A pool cleaner that climbs a wall has to turn round and come down. Lift high at the rear of its body, against ballast at the front, does that. This piece gives the lift.

- Displace at least 0.11 litre, centred about 60 mm behind the mouth's upright axis and 120 mm above the floor.
- Room, from the same axis and floor, inside a rounded hollow: at 94 mm height, 10 to 97 mm back and 32 mm to each side; at 117 mm, 23 to 100 back and 30 to each side; at about 140 mm, 29 to 98 back and 27 to each side.
- Screw bosses of 12 mm cross the hollow 45 mm back at 74 mm height, and 40 mm back at 177 mm.
- Two body halves close on it from the sides; their ribs will be cut to its shape. It must not rattle.
- Always flooded with chlorinated water. 30,000 a year.

A hollow moulding would need a watertight weld, and one leak would end its lift. Closed-cell foam keeps floating when it is scratched, so I use a foam body, blown from a weighed charge in a closed mould.

The shape is a rounded lump about 66 mm long, 48 mm wide and 80 mm high, which follows the hollow. As an ellipsoid that is π/6 × 66 × 48 × 80 = 0.13 litre, or 1.3 N of lift before its own weight. It spans 85 to 165 mm in height, so it clears both screw bosses.

It is widest on the middle plane and narrows to both sides. The mould can part there without undercuts, and the body halves can close over it. The shells' ribs press slightly into the foam, which holds it still without glue or screws.

The part in build123d (millimetres):

```python
"""Float."""

import math
from build123d import *

FLOAT = [(57, 85, 61, 85, 1.5, 2), (48, 85.7, 70, 85.7, 8, 2), (39, 89, 80, 89, 15, 2), (32, 95, 88, 95, 20, 2), (28.5, 104, 93, 105, 23, 2),
         (29, 115, 95, 117, 24, 2), (31, 126, 94, 130, 23, 2), (33, 137, 90, 143, 21, 2), (34, 147, 83, 154, 18, 2), (37, 155, 73, 162, 13.5, 2),
         (42, 161, 63, 165.5, 8, 2), (50, 164.5, 54, 165.5, 1.5, 2)]


def oval(a, b, half, *fullness):
    """The section from a to b in the middle plane, half wide to each side. Its seams lie on the -y side."""
    points = []
    for k in range(2, 18):
        along, side = math.sin(k * math.pi / 8), -math.cos(k * math.pi / 8)
        power = fullness[-1 if along > 0 else 0]
        reach = (abs(along) ** power + abs(side) ** power) ** (-1 / power)
        points.append((a + b) / 2 + (b - a) * (reach * along / 2) + Vector(0, half * reach * side, 0))
    start, end = [(points[k + 1] - points[k - 1]) * (math.pi / 16 / math.sin(math.pi / 8)) for k in (0, 12)]
    return Wire([Edge.make_spline(points[:13], [start, end], parameters=list(range(13)), scale=False),
                 Edge.make_spline(points[12:] + points[:1], [end * 4, start * 4], parameters=[k / 4 for k in range(5)], scale=False)])


def form(rows, inset=0.0):
    """A smooth solid through rows (x, z, x, z, half width, fullness), its surface moved in by inset."""
    rails = [[Vector(row[k], 0, row[k + 1]) for row in rows] for k in (0, 2)]
    sections = []
    for k, row in enumerate(rows):
        before, after = max(k - 1, 0), min(k + 1, len(rows) - 1)
        ends = []
        for rail, other in (rails, rails[::-1]):
            normal = (rail[after] - rail[before]).cross(Vector(0, 1, 0)).normalized()
            inward = math.copysign(1, normal.dot(other[before] + other[after] - rail[before] - rail[after]))
            ends.append(rail[k] + normal * inset * inward)
        run = sum((rail[after] - rail[before] for rail in rails), Vector()).length / 2
        sections.append(oval(*ends, row[4] - inset * run / math.hypot(run, rows[after][4] - rows[before][4]), *row[5:]))
    return Solid.make_loft(sections)


with BuildPart() as foam:
    add(form(FLOAT))

result = foam.part
```
